- The robot's carriage plate lies behind the mast, and a plate that carries the cable chain lies in front. This part joins the two past the mast's side.
- Datum: the carriage plate's front face. The chain plate's rear face is parallel to it, 157 mm forward.
- Each plate is 6 mm thick and has two 5.5 mm holes, one 18 mm above the other, in line from plate to plate.
- A cable chain moves alongside; its edge runs 11 mm from the line of the holes.
- Chain and plate weigh about 1.2 kg. If the chain snags, allow 100 N downward at the far face, up to 159 mm to the side of the holes.
- At its holes the far end should sink by less than 0.5 mm under that load.
- Paint mist. 20 needed a year.

With 11 mm to the moving chain, the part must be thin sideways, but its load acts downward. A flat bar on edge suits both: 10 thick and 30 high, which leaves 6 mm to the chain.

The snag load gives 100 × 157 = 15,700 N mm at the carriage plate. The modulus is 10 × 30² / 6 = 1,500 mm³, so the stress is about 10 MPa, and the far end sinks by less than 0.1 mm in aluminium. Acting 159 mm to the side, the load also twists the bar, with 15,900 / (0.27 × 30 × 10²) = 20 MPa.

The bar is sawn 157 long from stock flat. Each end has two M5 threads, 14 deep and 18 apart, so the screws come in through the plates and nothing sticks out toward the chain. At the carriage plate the upper screw pulls 15,700 / 24 = 650 N, measured from the bar's lower edge, which is little for M5. Black anodising keeps paint from biting.

CAD program (build123d, mm):

```python
"""Chain bridge. Reaches past the mast from the carriage plate (BOOM_PLATE_Y is its front face) to the chain plate.
Drawn on end: z = 0 lies on the carriage plate's front face, z points forward and y up."""

from collections import namedtuple
from build123d import *

UP = Vector(0, 0, 1)
DOWN = Vector(0, 0, -1)
BASED = (Align.CENTER, Align.CENTER, Align.MIN)
PLATE = 6
MAST_D = 40
BEARING_W = 7
SHIM = 1
WHEEL_W = 2 * BEARING_W + SHIM
SPACER_L = 24.5
STANDOFF_L = 37
MAST_PLATE_Y = SPACER_L + WHEEL_W / 2  # front faces
BOOM_PLATE_Y = MAST_PLATE_Y + PLATE + STANDOFF_L
Chain = namedtuple("Chain", "pitch height width cheek pin bolt screw radius links")
LIFT_CHAIN = Chain(45, 36, 50, 3, 10, 12, 5, 55, 21)
CHAIN_Y = -MAST_D / 2 - PLATE - LIFT_CHAIN.width / 2
BRIDGE_T = 10
BRIDGE_W = 30
BRIDGE_SCREWS = [(0, -9), (0, 9)]
BRIDGE_THREAD = 14
BRIDGE_L = BOOM_PLATE_Y - CHAIN_Y + LIFT_CHAIN.width / 2 + PLATE


def rods(points, d, length, axis=UP):
    """Round bars that start at the points: pins, bosses, and the holes that are taken out of a piece."""
    return [Solid.make_cylinder(d / 2, length, Plane(Vector(*p), z_dir=axis)) for p in points]


with BuildPart() as bar:
    Box(BRIDGE_T, BRIDGE_W, BRIDGE_L, align=BASED)
    add(rods(BRIDGE_SCREWS, 5, BRIDGE_THREAD) + rods([(*p, BRIDGE_L) for p in BRIDGE_SCREWS], 5, BRIDGE_THREAD, DOWN), mode=Mode.SUBTRACT)  # M5

result = bar.part
```
